A 0.67 kg sensor pod hangs in a universal joint and swings 20° each way; this part is the pod's half of that joint. Heights are from the pin axes. A ring 28 mm across and 8 mm high carries it on two 3 x 10 mm steel pins along y, with an O-ring of 2 mm cord squeezed on each pin between the two parts. Below, a coned flange stops a flat face at -4.5 mm when the swing reaches 20°. Above, a 28 mm collar begins at +11.5 mm and must never touch. The pod's cap has its top at +3 mm, a 42.3 mm hole and four clearance holes for 2.2 mm screws on a 24.5 mm radius, at 45° to the pins. A rubber gaiter with a 46 mm bead closes the top. Rain must stay out; loads reach 3 g. Forty a year.

It is round apart from its holes, so I turn it from acetal, which grips pressed pins and takes thread-forming screws without inserts. A 42 mm skirt drops into the cap and ends at -4.5 mm, where it meets the stop.

The 31.5 mm bore leaves 1.75 mm round the ring, which squeezes the 2 mm O-rings by an eighth. The pin holes are reamed to 2.98 mm. At 3 g each pin carries 10 N on 5 mm of wall, a mean of 0.7 MPa. But the pin overhangs: the ring loads it about 3.4 mm inside the bore, so the pressure peaks at the bore's edge, at 10 x (6 x 3.4 + 4 x 5) / (3 x 5²) = 5.4 MPa. Acetal yields at about 60 MPa, so it holds.

Above the cap it widens to 55 mm. A rebate 0.8 mm high under the edge squeezes a 52 x 1 mm O-ring onto the cap. The top is dished toward the bore, so that it clears the collar at full swing, and a 46 mm recess takes the gaiter's bead.

The model, in FreeCAD:

```python
"""Pod neck."""

import math
import FreeCAD as App
import Part
from FreeCAD import Vector

GIMBAL_RING = (19.5, 28, 8)
PIN_D = 3
DAMPER_GAP = 1.75
BOOT_D = 46
BOOT_BEAD = 1.5
NECK_FOOT = -4.5
NECK_RING = (52, 1)
NECK_D, NECK_Z, SKIRT_D, NECK_SCREW_R = 55, (3, 10.5), 42, 24.5
PIN_FIT = 0.02
UP = Vector(0, 0, 1)
BACK = Vector(0, 1, 0)
TAPPING_PILOT = 1.7


def chamfered(points):
    """A corner (a, b, c) is broken by c."""
    out = []
    for before, here, after in zip([points[-1], *points], points, [*points[1:], points[0]]):
        if len(here) == 2:
            out.append(here)
            continue
        for other in (before, after):
            share = here[2] / math.dist(here[:2], other[:2])
            out.append((here[0] + (other[0] - here[0]) * share, here[1] + (other[1] - here[1]) * share))
    return out


def outline(points):
    corners = [Vector(x, 0, z) for x, z in chamfered(points)]
    return Part.Face(Part.makePolygon([*corners, corners[0]]))


NECK_BORE, BOOT_SEAT = GIMBAL_RING[1] / 2 + DAMPER_GAP, NECK_Z[1] - BOOT_BEAD
NECK_REBATE = NECK_Z[0] + 0.8 * NECK_RING[1]
NECK = [(NECK_BORE, NECK_FOOT, 0.4), (SKIRT_D / 2, NECK_FOOT, 0.5), (SKIRT_D / 2, NECK_Z[0]), (NECK_RING[0] / 2, NECK_Z[0]), (NECK_RING[0] / 2, NECK_REBATE), (NECK_D / 2, NECK_REBATE),
        (NECK_D / 2, NECK_Z[1], 1), (BOOT_D / 2, NECK_Z[1], 0.3), (BOOT_D / 2, BOOT_SEAT), (BOOT_D / 2 - 2, BOOT_SEAT, 0.3), (BOOT_D / 2 - 2, 6), (NECK_BORE, 2.4)]  # its dish stays 2 clear of the collar at full swing


def make_pod_neck():
    neck = outline(NECK).revolve(Vector(0, 0, 0), UP, 360)
    holes = [Part.makeCylinder((PIN_D - PIN_FIT) / 2, SKIRT_D + 2, BACK * -(SKIRT_D / 2 + 1), BACK)]
    for angle in (45, 135, 225, 315):
        a = math.radians(angle)
        place = Vector(NECK_SCREW_R * math.cos(a), NECK_SCREW_R * math.sin(a), NECK_Z[0])
        holes.append(Part.makeCylinder(TAPPING_PILOT / 2, 6, place, UP))
    return neck.cut(holes)


result = make_pod_neck()
Part.show(result)
```
